An electronics cap closes the slanted rim of a robot's shoulder housing. The joint between them must keep out dust and splashes to IP54. All sizes lie in the rim's plane, from the point where the housing's axis crosses it.

- The rim's outer edge is an oval: 56.6 mm to each side, 65 mm up and 80.5 mm down. Its flat is 3.7 mm wide.
- The cap's edge follows the same oval, but lies 1.1 mm further in at the top.
- The cap's lip passes inside, 4 mm in from the rim's outer edge at the sides.
- Rigid posts stop the cap 2 mm above the rim.
- It must stay on the housing when the cap comes off.
- 60 a year.

The posts fix the gap at 2 mm, so the gasket only has to fill it with steady pressure. I choose 3 mm foam, squeezed by a third. That leaves some spring for an uneven casting or a slightly warped cap.

The ring is 3.3 mm wide at the sides and the bottom. Its outer edge lies 0.3 mm inside the rim, and its inner edge stays 0.4 mm clear of the cap's lip at the sides. At the top it narrows to 2.5 mm, because the cap's edge ends further in there and foam beyond it would show without sealing.

Sixty pieces a year do not pay for a cutting die, so the oval is laser-cut from adhesive-backed sheet. The adhesive side goes on the housing.

The model, in build123d:

```python
"""Shoulder gasket."""

import math
from types import SimpleNamespace
from build123d import *

LEAD_IN = 0.5
INPUT_BEARING = (20, 32, 7)  # 6804
PRELOAD_ROOM = 1.3
WEB = 6
CAN_FLANGE = 6
CAN_WALL = 3
CAN_BACK = 9.5
FLANGE_T = 6
FLANGE_PILOT = 4
WAVE_SEAT = 6
WINDING = (4.5, 3.5)  # heads, front and rear
BRAKE_L = 11
BRAKE_SPIGOT = 1
NUT_T = 3
READER_POST = 3
BOARD_T = 1.6
MAGNET_RING_T = 2
RING_HUB_L = 5


def drive_size(**given):
    """The sizes of one drive, and the levels that follow from them."""
    s = SimpleNamespace(**given)
    s.mount_pcd, s.can_d, s.spigot_d = s.bearing_d - 7, s.stator_d + 2 * CAN_WALL, s.bearing_d - 13
    s.flange_d, s.pin_r, s.shield_d, s.plug_d = s.race_d - 1, s.link_pcd / 2 - 6, s.stator_d + 2, math.ceil(s.cup_d + 1)
    s.flange_z = s.bearing_w + 1
    s.out_z, s.boss_z = s.flange_z + FLANGE_T, s.flange_z - FLANGE_PILOT
    s.gear_z = s.boss_z - s.cup_l
    s.web_z = s.gear_z - WEB
    s.head_z, s.step_z = s.web_z + 29.5, s.web_z - CAN_FLANGE
    s.wave_z, s.spring_z = s.gear_z + 0.8, s.gear_z - 5.2 - PRELOAD_ROOM
    s.front_nut_z, s.nose_z = s.wave_z + WAVE_SEAT, s.spring_z - INPUT_BEARING[2]
    s.steady_z = s.front_nut_z + NUT_T + 0.5
    s.stack_z = s.nose_z - 0.5
    s.floor_z = s.stack_z - s.stack - WINDING[1] - 0.5
    s.back_z = s.floor_z - CAN_BACK
    s.rear_z, s.rear_nut_z = s.back_z + BRAKE_SPIGOT, s.back_z - BRAKE_L - MAGNET_RING_T
    s.reader_z = s.back_z - BRAKE_L - READER_POST - BOARD_T
    s.ring_z = s.reader_z - 1
    s.tail_z = s.ring_z - MAGNET_RING_T - RING_HUB_L - LEAD_IN
    s.link_angles = [a for a in ((k + 0.5) * 360 / s.link_holes for k in range(s.link_holes)) if a not in s.flange_angles]
    return s


SHOULDER = drive_size(
    name="Shoulder", size=20, barrel_d=115, end_d=109, bend=80, roll=132, neck=0, cap_d=104, pillar=100, hub_d=110, wall=5,
    bearing_d=90, bearing_bore=54, bearing_w=17.5, race_d=72, link_pcd=62, link_holes=16, flange_angles=(78.75, 258.75),
    cup_d=50.8, cup_l=29, gear_d=70, gear_w=7.5, gear_pcd=62, gear_screws=16, gear_screw_l=12, boss_d=37, boss_pcd=28, boss_m=5, boss_screws=8,
    stator_d=70, stator_bore=42, stack=14, rated=49, peak=107, motor_nm=0.9, brake_nm=1)
RIM_SLANT = 29
RIM_OVAL = (0.492, 0.565, 0.70)  # half width, above and below the bending axis, in barrel diameters
REBATE_INSET = 3.7
GASKET_T = 3
CAP_GAP = 2
BROW = CAP_GAP * math.tan(math.radians(RIM_SLANT))  # keeps the top of a cap level with its housing


def oval(s, inside=0.0, chin=0.0, brow=0.0):
    """The outline of the slanted rim, drawn in by inside, and more by chin at its lower end and by brow at its upper one."""
    wide, high, low = (v * s.barrel_d - inside for v in RIM_OVAL)
    return Face(Wire([Edge.make_ellipse(wide, high - brow, start_angle=0, end_angle=180), Edge.make_ellipse(wide, low - chin, start_angle=180, end_angle=360)]))


s = SHOULDER

with BuildPart() as gasket:
    with BuildSketch():
        add(oval(s, 0.3, brow=BROW - 0.3))
        add(oval(s, REBATE_INSET - 0.1), mode=Mode.SUBTRACT)
    extrude(amount=GASKET_T)

result = gasket.part
```
